This part carries a drone's motor from the arm's hinge out to the motor mount. Measure along the arm from the hinge's split face. The hinge's sleeve holds the part from 11 to 42 mm, and the mount's sleeve from 337 to 375 mm. Both have a 25.1 mm bore with a shoulder at the deep end, and clamp round the outside. Each has an M3 locating screw on the same side, level with the axis, at 24 and 355 mm. These set the motor's roll, so it must stand upright without adjustment.

The rotor's axis is at 415 mm and lifts with up to 88 N. Three leads run inside in a loose coil that needs 21 mm of free width. Expect pesticide mist and hosing down. Volume is 1,200 a year, and cost matters more than the last few grams.

The worst bending is at the mouth of the hinge's sleeve, 373 mm from the rotor: 88 x 0.373 = 33 N m. A 25 x 1 mm tube has a section modulus of 435 mm³, so the stress is 75 MPa. 6061-T6 yields at about 240 MPa. Carbon would be lighter, but this piece weighs only about 74 g and the brief puts cost first.

It is drawn tube, sawn to 364 mm, which reaches from one sleeve's shoulder to the other. The 23 mm bore leaves room for the coiled leads.

Two 3.1 mm holes, 13 and 344 mm from the hinge end, take the tips of the locating screws. Both are drilled through one wall only, in one jig, so their line sets the motor upright. They lie at the side of the tube, where bending from thrust is least, and inside the sleeves. Anodising protects the surface from the spray.

CAD program (CadQuery, mm):

```python
"""Outer tube, along x from its hinge end, which lies 11 mm out from the hinge's split face.

ROTOR_R and FOLD_R are measured from the drone's centre, MOUNT_MOUTH and MOUNT_SEAT from the rotor's axis.
"""

import cadquery as cq

ROTOR_R = 700
FOLD_R = 285
TUBE_D = 25
TUBE_WALL = 1
LOCATE_BACK, LOCATE_HOLE = 18, 3.1  # the locating screw, from the sleeve's mouth
FOLD_END, FOLD_SEAT = 42, 11  # the sleeve's mouth and the tube's stop, from the split
MOUNT_MOUTH, MOUNT_SEAT = -78, -40

OUTER_TUBE_L = ROTOR_R + MOUNT_SEAT - FOLD_R - FOLD_SEAT
FOLD_LOCATE, MOUNT_LOCATE = FOLD_END - LOCATE_BACK, MOUNT_MOUTH + LOCATE_BACK
OUTER_TUBE_HOLES = [(x - FOLD_R - FOLD_SEAT, 0) for x in (FOLD_R + FOLD_LOCATE, ROTOR_R + MOUNT_LOCATE)]

body = (
    cq.Workplane("YZ")
    .circle(TUBE_D / 2)
    .circle(TUBE_D / 2 - TUBE_WALL)
    .extrude(OUTER_TUBE_L)
)

# through the wall on the -y side only
holes = (
    cq.Workplane("XZ")
    .pushPoints(OUTER_TUBE_HOLES)
    .circle(LOCATE_HOLE / 2)
    .extrude(TUBE_D)
)

result = body.cut(holes)
```
